The rear opening of a servo motor's terminal box needs a lid that fitters can take off to reach the cable terminals and that seals against hose-down when refitted. The box's end face is a square of 113.1 mm across the flats with an 18 mm notch in each corner, has M4 threads on a 103 mm circle at 45 degrees, and holds a gasket of 90 to 96.4 mm diameter that stands 0.3 mm proud before tightening. The terminals carry 240 V, so the metal lid must be earthed through the box, which is itself earthed and has a bare end face. Make 1,000 a year, for 0 to 40 °C surroundings and a warm motor.

Only a flat face is needed to press the gasket, so the cover is a plain plate, laser cut from 5052-H32 sheet, deburred, and painted on its outer face and edges only. The underside and a 10 mm circle round each hole on the outer face are masked and stay bare, so that the box's face and the screws earth the cover; paint there could leave it live if a wire came loose. There is no bend and no machining.

It is 4 mm thick. The screws stand 73 mm apart along each side, and the plate must stay flat between them to keep the gasket squeezed there. It follows the box's notched outline, so no edge overhangs to catch water or a hand. Four 4.5 mm holes pass the M4 screws outside the gasket, so they need no seals of their own. The plate comes to rest on the box's metal face, which sets the squeeze however hard the screws are tightened.

The part in CadQuery (millimetres):

```python
"""Cover."""

import math
import cadquery as cq

BODY, NOTCH, NOTCH_R, EDGE_R = 115, 18, 5, 1.5
BELL_L = 63
BOX_L = 41
COVER_T = 4
BELL_DRAFT, BOX_DRAFT = 1.5, 1
COVER_CIRCLE = 103
CLEARANCE = {3: 3.4, 4: 4.5, 5: 5.5}


def slope(degrees):
    return math.tan(math.radians(degrees))


def polar(radius, degrees):
    return radius * math.cos(math.radians(degrees)), radius * math.sin(math.radians(degrees))


COVER_SCREWS = [polar(COVER_CIRCLE / 2, 45 + 90 * k) for k in range(4)]


def notched_square(inset, height):
    """The body's notched square, extruded."""
    flat, ledge = BODY / 2 - inset, BODY / 2 - NOTCH - inset
    notches = cq.selectors.BoxSelector((-ledge - 1, -ledge - 1, -1), (ledge + 1, ledge + 1, height + 1))
    return (
        cq.Workplane("XY")
        .rect(2 * flat, 2 * ledge)
        .extrude(height)
        .union(cq.Workplane("XY").rect(2 * ledge, 2 * flat).extrude(height))
        .edges("|Z").edges(">X or <X or >Y or <Y").fillet(EDGE_R)
        .edges("|Z").edges(notches).fillet(NOTCH_R)
    )


def bell_inset(z):
    return z * slope(BELL_DRAFT)


def box_inset(z):
    return bell_inset(BELL_L) - z * slope(BOX_DRAFT)


cover = (
    notched_square(box_inset(BOX_L), COVER_T)
    .faces(">Z").workplane(origin=(0, 0, COVER_T))
    .pushPoints(COVER_SCREWS)
    .hole(CLEARANCE[4])
)

result = cover
```
